- Carries heat from a small electric heater into the nozzle of a 3D printer, at up to 260 °C.
- Datum: the filament's vertical axis.
- Above: a steel heat break with 5 mm of M6 thread. The finned cooler's underside is 3 mm above the top of that thread.
- Below: a stock M6 nozzle with 7 mm of thread, and its hexagon 0.3 mm below that. It must butt against the heat break, or plastic leaks out.
- Heater: cartridge, 6 mm across and 18 mm long, 24 V, 40 W. Sensor: cartridge, 3 mm across and 18 mm long. Both lie crosswise with their leads to the right, and both must come out for replacement.
- Room: 12 mm in front of the axis, with an air duct just beyond; 20 mm behind.
- It rides on the head, so keep it light and quick to heat.
- One a year.

The two threads fix the height: 5 mm of heat break and 7 mm of nozzle meet inside a 12 mm block with one M6 thread right through. The nozzle's hexagon then stays 0.3 mm clear of the block, so the nozzle tightens on the heat break.

Aluminium 6061 conducts well and stands 260 °C at these small loads. The block is sawn from flat bar, then drilled, reamed and tapped.

It is 16 mm wide, so each cartridge is held over 16 mm and its lead end stays free. The heater lies 8.5 mm behind the axis, which leaves 2.5 mm of metal to the thread. The sensor lies 6 mm in front, with 1.5 mm to the thread, so it reads close to the nozzle. The front face is then 9 mm ahead of the axis, clear of the duct.

An M3 set screw from below holds each cartridge and lets it be changed.

The block weighs about 9.3 g. Warming it by 240 K takes some 2 kJ, or 50 s at 40 W before losses.

The part in CadQuery (millimetres):

```python
"""Heater block."""

import cadquery as cq

HOT_W, HOT_Y, HOT_T, CARTRIDGE, THERMISTOR = 16, (-9, 14), 12, (8.5, 6), (-6, 3)  # the last two: y and diameter


def make_heater_block():
    body = (
        cq.Workplane("XY", origin=(0, HOT_Y[0], 0))
        .box(HOT_W, HOT_Y[1] - HOT_Y[0], HOT_T, centered=(True, False, False))
        .copyWorkplane(cq.Workplane("XY"))
        .circle(6 / 2)  # M6 for nozzle and heat break
        .cutThruAll()
    )
    for y, d in (CARTRIDGE, THERMISTOR):
        body = (
            body.copyWorkplane(cq.Workplane("YZ"))
            .moveTo(y, HOT_T / 2)
            .circle(d / 2)
            .cutThruAll()
            .copyWorkplane(cq.Workplane("XY"))
            .moveTo(0, y)
            .circle(3 / 2)  # M3 set screw
            .cutBlind(HOT_T / 2)
        )
    return body


result = make_heater_block()
```
